On a moving carriage over a tank, a loop of cable hangs from an elastic cord so that it can follow a turntable. The cord needs an upright to hang from.

The upright stands on a 96 mm square foot plate, whose top is the datum. At the upper end it meets a horizontal arm of 50 mm square tube, whose axis lies 1,250 mm up; the cord hangs 100 mm out along it. The joint should be closed against splashes and have no ledge that could catch the cable. The cable weighs only a few kilograms. People will hold on to the post, though, so it must take a 500 N pull at the top. Just one is made each year.

A person's pull, not the cable, sizes this post. At the foot it gives 500 N × 1.25 m = 625 N m.

I take 50 mm square tube to match the arm, with a 5 mm wall, in 6082-T6 aluminium. It resists the damp hall without paint and adds little weight to the carriage. Its section modulus is (50⁴ − 40⁴) / (6 × 50) = 12,300 mm³, so the stress is 51 MPa. For a pull square to a side, that would stay below the roughly 65 MPa that the softer 6063-T6 keeps beside a weld, with only a modest margin. But people pull from any direction, and a pull along the diagonal gives √2 times as much, 72 MPa, which is about 11% over that limit. 6082-T6 keeps about 125 MPa beside a weld, 1.7 times the stress of the diagonal pull.

The top is sawn at 45°, through the axis at 1,250 mm. The arm has the same cut, so the two tubes close each other and form a smooth corner with no cap or ledge. The lower end is square, for welding to the foot. Two saw cuts from stock tube are all that one post needs.

The model, in OpenSCAD:

```openscad
// Light post.

$fn = 96;

side = 50;
wall = 5;
height = 1250;

// Square tube in 6082-T6; 6063-T6 would be too weak beside the foot's weld
module tube() {
    difference() {
        linear_extrude(height + side)
            difference() {
                square(side, center = true);
                square(side - 2 * wall, center = true);
            }
        // Mitre at the top, through the tube's axis at its height
        translate([0, 0, height])
            rotate([0, 45, 0])
                translate([-2 * side, -2 * side, 0])
                    cube([4 * side, 4 * side, 2 * side]);
    }
}

tube();
```
